- Job: at either end of a robot's slewing range, meet a fixed rubber-like buffer and stop the turntable.
- Datum: the underside of the turntable, a flat steel plate that carries this part; heights are measured downward.
- The buffer is 50 mm in diameter. Its axis is horizontal, 35 mm down and 305 mm from the slew axis, and it meets the part square on.
- Squeezed flat, it pushes with 12 kN.
- A fixed plate lies 65 mm down.
- Ring gear teeth reach a radius of 255 mm; a skirt's fixing tabs begin at 365 mm.
- 600 a year, two per robot.

The buffer pushes 35 mm below the turntable, so the part is a short cantilever with 12,000 × 35 = 420 N·m at its root. A block 70 mm wide and 20 mm thick has a section modulus of 4,670 mm³ there, which gives 90 MPa. At 12 mm thick it would see 250 MPa, beyond the yield of S235.

The height of 60 mm covers the whole buffer, whose lower edge is 60 mm down, and leaves 5 mm to the fixed plate. The width gives 10 mm of margin on each side of the buffer and stays between the gear teeth and the skirt tabs.

It is laser-cut from S235 plate and welded to the turntable along its square top edge. The two lower corners are rounded to 8 mm. With no holes and no handed features, one piece serves both ends of the range.

The model, in build123d:

```python
"""Striker."""

import math
from build123d import *

SEAT_Z = 210
SEAT_RECESS = 3
RING_H = 70
RING_Z = SEAT_Z - SEAT_RECESS
TURNTABLE_RECESS = 2
TURNTABLE_Z = RING_Z + RING_H - TURNTABLE_RECESS
STRIKER_T = 20
STRIKER_Z = 215
Z = (0, 0, 1)


def outline(corners):
    """A face in XY from (x, y) or (x, y, radius) corners."""
    edges, ends = [], []
    for a, b, c in zip(corners[-1:] + corners[:-1], corners, corners[1:] + corners[:1]):
        p, u, v = Vector(*b[:2]), (Vector(*a[:2]) - Vector(*b[:2])).normalized(), (Vector(*c[:2]) - Vector(*b[:2])).normalized()
        if len(b) == 2:
            ends.append((p, p))
            continue
        half = math.radians(u.get_angle(v)) / 2
        ends.append((p + u * (b[2] / math.tan(half)), p + v * (b[2] / math.tan(half))))
        edges.append(Edge.make_three_point_arc(ends[-1][0], p + (u + v).normalized() * (b[2] / math.sin(half) - b[2]), ends[-1][1]))
    edges += [Edge.make_line(a[1], b[0]) for a, b in zip(ends, ends[1:] + ends[:1]) if (a[1] - b[0]).length > 1e-6]
    face = Face(Wire(edges))
    return face if face.normal_at().Z > 0 else -face


def plate(corners, t):
    extrude(outline(corners), t, dir=Z)


with BuildPart() as striker:
    plate([(-35, 0), (-35, STRIKER_Z - TURNTABLE_Z, 8), (35, STRIKER_Z - TURNTABLE_Z, 8), (35, 0)], STRIKER_T)

result = striker.part
```
